The housing joins a robot's bend axis to its tool axis. Datum: where the axes cross; z runs along the bend axis, x toward the tool.

**Bend drive:** a ring gear 60 across seats at z = 12, with six M3 screws on 54. A cam inside it, under 43 across, reaches down to z = 12. A bearing, 62 outside and 6 wide, starts at z = 24.5.

**Far side:** a bearing, 37 outside and 7 wide, from z = −25 to −18.

**Tool drive:** flange 60 across, seated at x = 39; spigot 46 × 6.5; twelve M3 on 53. Its neck, 21 across, reaches back to x = 18.

**Mitre gears:** under 22 across, one on each axis, between 8 and 17.5 from the datum, with teeth that reach in to 6.6; the first enters from the far side.

**Room:** fork bosses, 53 and 50 across, stand at z = 30.5 and −26.5, the fork's cheeks at ±31.5. Behind, keep within 50 of the bend axis.

**Zero marks:** the fork and the tool flange each have one, toward −y.

Rolling the forearm loads the bearings with up to 54 N m about x. The gears run in grease. 300 a year.

Two crossing bores in a stubby body leave little to core out, so the housing is cast solid in A356 and heat-treated to T6. Sand casting gives the outside, a drum of about 34 mm radius with a 60 mm nose, and boring does the rest.

From the bend drive's side come the seats at 62 and 60 mm, 2 mm of extra depth for the cam, and a 33 mm gear room. That room runs through to the 37 mm bearing seat, so the mitre gear passes in from the far side. From the nose come a 46 mm seat, 7 mm deep, and a 22 mm way for the neck and the second gear.

The bearings' middles are 49 mm apart, so 54 N m puts 54 / 0.049 = 1.1 kN on each.

The wall round the 62 mm bearing is about 2.7 mm thick. The near face lies at z = 29.5, 1 mm off the boss; the far face at −25 clears its boss by 1.5 mm.

The part in CadQuery (millimetres):

```python
"""Wrist housing. J5 is the bend axis, J6 the tool axis."""

import math
import cadquery as cq

DRAFT = 1.2  # on cast faces, from the parting
SLOPE = math.tan(math.radians(DRAFT))
SEAM = 1  # between links that turn on each other
LEAD_IN = 0.5  # on seats and spigots
FIT = 0.02  # off the diameter of a spigot that slides in, and the play of a bonded seat
PITCH = {3: 0.5}
TAP_DRILL = {3: 2.5}
J6_UNIT = dict(od=60, pcd=53, n=12, m=3, turn=15, body=46, depth=6.5)
J5_SET = dict(od=60, pcd=54, n=6, m=3, turn=30, cup=43, out_z=12.5)
MITRE = dict(module=1, teeth=20)
J5_BEARING = (50, 62, 6)
WRIST_BEARING = (25, 37, 7)
WITNESS_D, WITNESS_DEEP = 2.5, 2  # at a joint's zero, a hole in one link stands beside a hole in the next
J5_CONTACT = 30.5
WRIST_R, WRIST_NEAR, WRIST_FAR, WRIST_STEP, WRIST_NOSE = 34, 29.5, -25, 27, 39
FAR = 300  # beyond any piece

J5_BEARING_Z = J5_CONTACT - J5_BEARING[2]
J5_SEAT = J5_BEARING_Z - J5_SET["out_z"]
J5_FLOOR, J6_FLOOR, GEAR_ROOM = J5_SEAT - 2, WRIST_NOSE - J6_UNIT["depth"] - 0.5, WRIST_BEARING[1] - 4


def drum(r, low, high):
    """A round body from low to high, drafted from the parting, z = 0."""
    profile = [(0, low), (r + low * SLOPE, low), (r, 0), (r - high * SLOPE, high), (0, high)]
    return cq.Workplane("XZ").polyline(profile).close().revolve(360, (0, 0, 0), (0, 1, 0))


def tapped(body, plane, origin, unit, depth):
    """Cuts a unit's ring of blind threads, with their pilot holes."""
    m = unit["m"]
    for d, deep in ((m, depth), (TAP_DRILL[m], depth + 2 * PITCH[m])):
        holes = (
            cq.Workplane(plane, origin=origin)
            .polarArray(unit["pcd"] / 2, unit["turn"], 360, unit["n"])
            .circle(d / 2)
            .extrude(-deep)
        )
        body = body.cut(holes)
    return body


def witness(x, y, z):
    """A zero mark, on the -y side."""
    return (
        cq.Workplane("XZ", origin=(x, y + WITNESS_DEEP, z))
        .circle(WITNESS_D / 2)
        .extrude(WITNESS_DEEP + SEAM)
    )


wrist = (
    drum(WRIST_R + 0.3, WRIST_FAR, WRIST_NEAR)
    .union(cq.Workplane("YZ").circle(J6_UNIT["od"] / 2).extrude(WRIST_NOSE))
    .intersect(cq.Workplane("XY").box(FAR, FAR, 2 * WRIST_NEAR))
    .cut(
        cq.Workplane("XY")
        .box(FAR, FAR, FAR, centered=(False, True, False))
        .translate((WRIST_STEP - FAR, 0, WRIST_FAR - FAR))
    )
)

# J5: bearing seat, reducer seat, room for the wave generator, gear room, wrist bearing seat
near_r = (J5_BEARING[1] + FIT) / 2
set_r = J5_SET["od"] / 2
cup_r = J5_SET["cup"] / 2 + 1
far_r = (WRIST_BEARING[1] + FIT) / 2
far_floor = WRIST_FAR + WRIST_BEARING[2]
j5_bore = (
    cq.Workplane("XZ")
    .polyline([
        (0, WRIST_NEAR),
        (near_r + LEAD_IN, WRIST_NEAR),
        (near_r, WRIST_NEAR - LEAD_IN),
        (near_r, J5_BEARING_Z),
        (set_r + LEAD_IN, J5_BEARING_Z),
        (set_r, J5_BEARING_Z - LEAD_IN),
        (set_r, J5_SEAT),
        (cup_r, J5_SEAT),
        (cup_r, J5_FLOOR),
        (GEAR_ROOM / 2, J5_FLOOR),
        (GEAR_ROOM / 2, far_floor),
        (far_r, far_floor),
        (far_r, WRIST_FAR + LEAD_IN),
        (far_r + LEAD_IN, WRIST_FAR),
        (0, WRIST_FAR),
    ])
    .close()
    .revolve(360, (0, 0, 0), (0, 1, 0))
)

# J6: reducer seat, way for the mitre gear
body_r = J6_UNIT["body"] / 2
gear_r = MITRE["module"] * (MITRE["teeth"] + 2) / 2
j6_bore = (
    cq.Workplane("XY")
    .polyline([
        (10, 0),
        (10, gear_r),
        (J6_FLOOR, gear_r),
        (J6_FLOOR, body_r),
        (WRIST_NOSE - LEAD_IN, body_r),
        (WRIST_NOSE, body_r + LEAD_IN),
        (WRIST_NOSE, 0),
    ])
    .close()
    .revolve(360, (0, 0, 0), (1, 0, 0))
)

wrist = wrist.cut(j5_bore).cut(j6_bore)
wrist = tapped(wrist, "XY", (0, 0, J5_SEAT), J5_SET, 8)
wrist = tapped(wrist, "YZ", (WRIST_NOSE, 0, 0), J6_UNIT, 6)

# J5 and J6
wrist = wrist.cut(witness(0, -WRIST_R, WRIST_FAR + 5))
wrist = wrist.cut(witness(WRIST_NOSE - 4, -J6_UNIT["od"] / 2, 0))

result = wrist
```
